This part holds the latch of a breaker pole and frees it on overload or short circuit; it turns on a 3 mm pin, beside a contact 5 mm wide and 2.5 mm thick in the pole's middle plane, and 120,000 are needed a year. Measured from the pin (along the pole/forward) when closed, the latch's tail offers a flat 3° wide at 13 mm radius around −3.8/12.4 mm, a solenoid's striker in the middle plane stands at −6.7/−7.8 mm and moves 3 mm toward the pin's side, a hot bimetal bends away from the pin with its outer face at 14.6 mm and its tip at −10.5 mm, and a 2.4 mm return spring starts at 4.3/−1.8 mm. On the lever's side of the middle plane the latch lies 3.2 to 4.4 mm off it, and the bimetal's tip is cut back to 2 mm. The contact's own 3.6 mm spring runs in the middle plane from 2.1/−7 to 7.5/−7.7 mm, and the lever must shut it in on that side. A 2 mm bar at −4.8/4.6 mm couples three poles, but a bimetal, being weak, should have to free only its own latch first.

Two triggers and one latch meet here, so the lever is a moulded plate 2.1 mm thick with a 5 mm long hub. PBT with 30% glass takes up little water and keeps its size, which matters for a hook that overlaps the latch by only 3°, or 0.7 mm.

The striker meets a paddle 0.7 mm away. After about 12° the paddle's inner face reaches the contact, and the rest of the 3 mm stroke knocks it open directly.

The bimetal pushes a 2 mm peg that stands 0.4 mm off its face and 12.4 mm behind the pin. Freeing the latch takes about 12.4 × tan 3° = 0.65 mm there.

The bar's hole is 2.35 mm. From one lever through the bar to the next the play is 0.35 mm, which at 6.65 mm radius is 3°. A bimetal therefore has its own latch just free when it starts to move the other levers, a narrow margin that must be tested.

A small pip keeps the return spring on its seat.

The part in CadQuery (millimetres):

```python
"""Trip lever. Hooks the latch. The striker hits its paddle and the bimetal pushes its peg; its web shuts the contact spring in."""

from math import atan2, cos, degrees, hypot, radians, sin, tan
import cadquery as cq

DRAFT = 0.6
RUN = 0.2  # of a moulded hole that turns on its pin
LEAD_IN = 0.4  # chamfer on shafts and bores
MAIN_PIN_D = 3
CATCH_R = 13
CATCH = (105.5, 108.5)
LAYER = (2.3, 4.4)  # the plate's near and far face, from the pole's middle plane
HUB_R, HUB_SPAN = 3.2, (1.4, 6.4)
WIPE = 5
TRIP = 7
TRIP_BAR, TRIP_BAR_D, TRIP_PEG = (-4.8, 4.6), 2, (16, -12.4)
TRIP_SLACK = 0.35  # round the trip bar: a bimetal frees only its own latch, and that pole's springs trip the other two
CONTACT_W = 5
CONTACT_T = 2.5
RESET_AT = (4.3, -1.8)
RESET_SLANT = 35
RESET_PIP = 1.2


def polar(r, angle, centre=(0, 0)):
    return (centre[0] + r * cos(radians(angle)), centre[1] + r * sin(radians(angle)))


def turned(point, angle, centre=(0, 0)):
    """A point given about the centre, turned about it."""
    return polar(hypot(*point), degrees(atan2(point[1], point[0])) + angle, centre)


def by_trip_spring(*points):
    """Points given along and across the trip spring, from its seat on the lever."""
    return [(*turned(p[:2], RESET_SLANT, RESET_AT), *p[2:]) for p in points]


def level(z):
    return cq.Workplane("XY", origin=(0, 0, z))


def outline(points, z):
    """A closed outline through (x, y) or (x, y, corner radius)."""
    spots = [cq.Vector(p[0], p[1]) for p in points]
    corners = []
    for k, spot in enumerate(spots):
        radius = points[k][2] if len(points[k]) > 2 else 0
        back, ahead = (spots[k - 1] - spot).normalized(), (spots[(k + 1) % len(spots)] - spot).normalized()
        if radius:
            half = back.getAngle(ahead) / 2
            crown = spot + (back + ahead).normalized() * (radius / sin(half) - radius)
            corners.append((spot + back * (radius / tan(half)), crown, spot + ahead * (radius / tan(half))))
        else:
            corners.append((spot,))
    sketch = level(z)
    for k, corner in enumerate(corners):
        start = corner[0]
        sketch = sketch.lineTo(start.x, start.y) if k else sketch.moveTo(start.x, start.y)
        if len(corner) > 1:
            sketch = sketch.threePointArc(corner[1], corner[2])
    return sketch.close()


(near, far), bar_hole, under = LAYER, TRIP_BAR_D + TRIP_SLACK, CATCH_R + 0.02
paddle, web, toe, sole, eye_d, peg_d, peg_end, seat_half, hook_t = -6, 7.5, TRIP_PEG[0] + 1.3, -14.1, 4.6, 2, -2, 1.6, 1.1
beak_h, beak_lean, beak_back = 2.9, 8.8, 5.4
leg = [(-2.6, -1), (paddle, -5.6), (paddle, -10.2), (-1.5, sole, 1), (toe, sole, 1), (toe, -11.2, 1), (web, -11.2, 0.6), (web, -5, 0.6)]
seat = by_trip_spring((0, -seat_half), (0, seat_half))
stem = [(-0.5, 2.4), (-5.1, 7.3, 1), (-5.1, 9.8, 3)]
beak = [(*polar(under + beak_h, CATCH[0] - beak_lean), 0.3), (*polar(under + beak_h - 0.3, CATCH[0] - beak_back), 0.5)]  # its face follows the swing of the latch's tail
hook = [polar(under, CATCH[1] + 0.1), polar(under, CATCH[0]), *beak, (*polar(under + hook_t, CATCH[1] + 12), 1.5), (-7.1, 4.6)]
hammer = [(paddle, -6), (paddle, -9.8), *(turned((-CONTACT_W / 2, y), -WIPE - TRIP) for y in (-10.4, -6.6))]
pip_half = RESET_PIP / 2
pip = by_trip_spring((0, -pip_half), (RESET_PIP, -pip_half, 0.4), (RESET_PIP, pip_half, 0.4), (0, pip_half))

part = (
    outline(leg + seat + stem + hook, near)
    .extrude(far - near)
    .union(level(near).moveTo(*TRIP_BAR).circle(eye_d / 2).extrude(far - near))
    .union(outline(pip, far).extrude(-RESET_PIP))
    .union(level(near).circle(HUB_R).extrude(HUB_SPAN[0] - near, taper=DRAFT))
    .union(level(near).circle(HUB_R).extrude(HUB_SPAN[1] - near, taper=DRAFT))
    .union(level(near).polyline(hammer).close().extrude(-near - CONTACT_T / 2, taper=DRAFT))
    .union(level(near).moveTo(*TRIP_PEG).circle(peg_d / 2).extrude(peg_end - near, taper=DRAFT))
)
part = part.copyWorkplane(level(HUB_SPAN[1])).pushPoints([(0, 0)]).hole(MAIN_PIN_D + RUN)
part = part.copyWorkplane(level(far)).pushPoints([TRIP_BAR]).cskHole(bar_hole, bar_hole + 2 * LEAD_IN, 90)

result = part
```
